This shaft turns the propeller of a 4 cc two-stroke and admits its mixture. Distances run forward from the cylinder axis.
- Ball bearings: 12 mm bore at 9.5 to 15.5; 10 mm bore at 40 to 45. Between them the case bore is 12 mm.
- A 7 mm inlet meets that bore from above at 25.5. It must open 40 degrees after bottom dead centre and shut 46 after top, turning anticlockwise seen from the front.
- Crank chamber: 25 mm across, from 9.5 rearward. The piston comes down to 12.5 above the shaft axis.
- Rod: 5 mm bore with a 0.5 mm chamfer, 5.4 wide, centred on 0; stroke 16. Cover face 3.3 behind.
- Drive washer: 9 mm hole with flats 7 apart, from 46.3 to 52.5; a 10.2 mm relief from 46.3 back to its rear face at 45.5. A 0.5 mm thrust washer sits between that face and the front inner ring. Propeller face at 53, hubs to 14, washer 2.5, nut 5, thread 1/4-28.

Loads: 1,020 N from the rod, 0.33 N m, nut at 8 N m.

The rod's 1,020 N acts 3 mm from the web and bends the 4.97 mm crankpin at 254 MPa, so the shaft is 16MnCr5, turned, milled, case-hardened and ground. Hardening stops at the drive shoulder, which keeps the propeller thread tough. The pin's 0.5 mm root radius fits the rod's chamfer.

An 8 mm passage from the rear carries the mixture. A slot with its floor 3.2 mm from the axis spans 115 degrees; the inlet adds 71, which makes the 186 asked for. It leads the crankpin by 47 degrees. The journal there is 11.93 mm, leaving a thin oil film in the case bore.

The front inner ring is clamped against a shoulder. The rear ring has 0.15 mm of room, so only one bearing locates the shaft. The 24.4 mm web is cut away beside the crankpin to leave a counterweight, and passes 0.3 mm under the piston. The flats are 6.9 mm apart so that every washer slips on, while the 8.97 mm round centres it.

The model, in OpenSCAD:

```openscad
/* Crankshaft. z runs rearward from the cylinder axis, so the brief's forward distances are negative here; names in _X are places along z. The crankpin stands at +y. */

$fn = 96;
eps = 0.01;

THROW = 8;
PIN_D = 5;
PLAY = 0.03;
PUSH = 0.005;
TIP_X = -77;
SHOULDER_X = -46;
NOSE_X = -45;
PROP_D = 6.35;
// 6800 and 6901, clearance C3: bore, outside, width, inner ring
FRONT_BEARING = [10, 19, 5, 13];
REAR_BEARING = [12, 24, 6, 15.8];
FRONT_SEAT_X = NOSE_X + 5;
REAR_SEAT_X = -15.5;
CHAMBER_X = -9.5;
WEB_X = -9.1;
WEB_BACK = -3;
WEB_D = 24.4;
CRANKPIN_END = 2.9;
ROOT_R = 0.5;
WEB_STOP = CHAMBER_X + 0.15;  // the front bearing locates the shaft; the rear one floats on it
WEB_CUT = [[13, -0.6], [7, -0.6, 4.2], [2.3, 11.3, 3]];  // the counterweight balances the big end and 30% of what goes up and down
// the drive washer slips over two flats
FLAT_D = 9;
FLAT_AF = 7;
FLAT_X = -52.2;
SHAFT_AF = FLAT_AF - 0.1;  // room for the scatter of the milled flats; the round between them centres the washer
PASSAGE_D = 8;
PASSAGE_L = 27;
// intake opens 40 deg after bottom, shuts 46 after top
WINDOW_X = -25.5;
WINDOW_L = 8;
WINDOW_FLOOR = 3.2;
WINDOW_LEAD = 47;
FRONT_JOURNAL = FRONT_BEARING[0] - PUSH;
VALVE_JOURNAL = REAR_BEARING[0] - 0.07;
REAR_JOURNAL = REAR_BEARING[0] - PUSH;
JOURNALS = [
    [FRONT_JOURNAL - 0.4, SHOULDER_X],
    [FRONT_JOURNAL, SHOULDER_X + 0.4],
    [FRONT_JOURNAL, FRONT_SEAT_X],
    [VALVE_JOURNAL - 0.2, FRONT_SEAT_X],
    [VALVE_JOURNAL, FRONT_SEAT_X + 0.2],
    [VALVE_JOURNAL, REAR_SEAT_X - 0.5],
    [REAR_JOURNAL, REAR_SEAT_X - 0.3],
    [REAR_JOURNAL, WEB_STOP]
];
SHAFT = [
    [0, TIP_X],
    [5, TIP_X],
    [PROP_D, TIP_X + 0.7],
    [PROP_D, FLAT_X],
    [FLAT_D - 0.6, FLAT_X],
    [FLAT_D - PLAY, FLAT_X + 0.5],
    [FLAT_D - PLAY, SHOULDER_X],
    each JOURNALS,
    [15, WEB_STOP],
    [15, WEB_X],
    [WEB_D, WEB_X],
    [WEB_D, WEB_BACK],
    [0, WEB_BACK]
];

// The arc of radius r that rounds corner p between its neighbours a and b.
function rounded(a, p, b, r, steps = 24) =
    let (
        u = (a - p) / norm(a - p),
        v = (b - p) / norm(b - p),
        angle = acos(u * v) / 2,
        centre = p + (u + v) / norm(u + v) * r / sin(angle),
        first = p + u * r / tan(angle) - centre,
        start = atan2(first.y, first.x),
        sweep = sign(cross(-u, v)) * (180 - 2 * angle)
    )
    [for (i = [0 : steps])
        centre + r * [cos(start + sweep * i / steps), sin(start + sweep * i / steps)]];

module turned(profile) {
    rotate_extrude()
        polygon([for (p = profile) [p[0] / 2, p[1]]]);
}

// A blind hole down from z = 0, with the drill's point.
module drilled(d, depth) {
    turned([[0, 1], [d, 1], [d, -depth], [0, -depth - d / 2 / tan(59)]]);
}

module crankpin() {
    r = (PIN_D - PLAY) / 2;
    length = CRANKPIN_END - WEB_BACK;
    translate([0, THROW, WEB_BACK])
        rotate_extrude()
            polygon([
                [0, -eps],
                [r + ROOT_R, -eps],
                for (a = [270 : -7.5 : 180])
                    [r + ROOT_R + ROOT_R * cos(a), ROOT_R + ROOT_R * sin(a)],
                [r, length],
                [0, length]
            ]);
}

module web_cut() {
    corners = [for (p = WEB_CUT) [p[0], p[1]]];
    half = [
        [corners[0].x, WEB_D],
        corners[0],
        each rounded(corners[0], corners[1], corners[2], WEB_CUT[1][2]),
        each rounded(corners[1], corners[2], [-corners[2].x, corners[2].y], WEB_CUT[2][2])
    ];
    translate([0, 0, WEB_STOP - eps])
        linear_extrude(WEB_BACK - WEB_STOP + 2 * eps)
            polygon([
                each half,
                for (i = [len(half) - 1 : -1 : 0]) [-half[i].x, half[i].y]
            ]);
}

module flats() {
    for (side = [1, -1])
        translate([side * (SHAFT_AF / 2 + 1), 0, SHOULDER_X])
            mirror([0, 0, 1])
                linear_extrude(SHOULDER_X - FLAT_X + eps)
                    square([2, FLAT_D], center = true);
}

module window() {
    rotate([0, 0, -WINDOW_LEAD])
        translate([0, WINDOW_FLOOR + 3, WINDOW_X])
            rotate([90, 0, 90])
                linear_extrude(14, center = true)
                    offset(r = 1) offset(delta = -1)
                        square([6, WINDOW_L], center = true);
}

difference() {
    union() {
        turned(SHAFT);
        crankpin();
    }
    translate([0, 0, WEB_BACK])
        drilled(PASSAGE_D, PASSAGE_L);
    web_cut();
    flats();
    window();
}
```
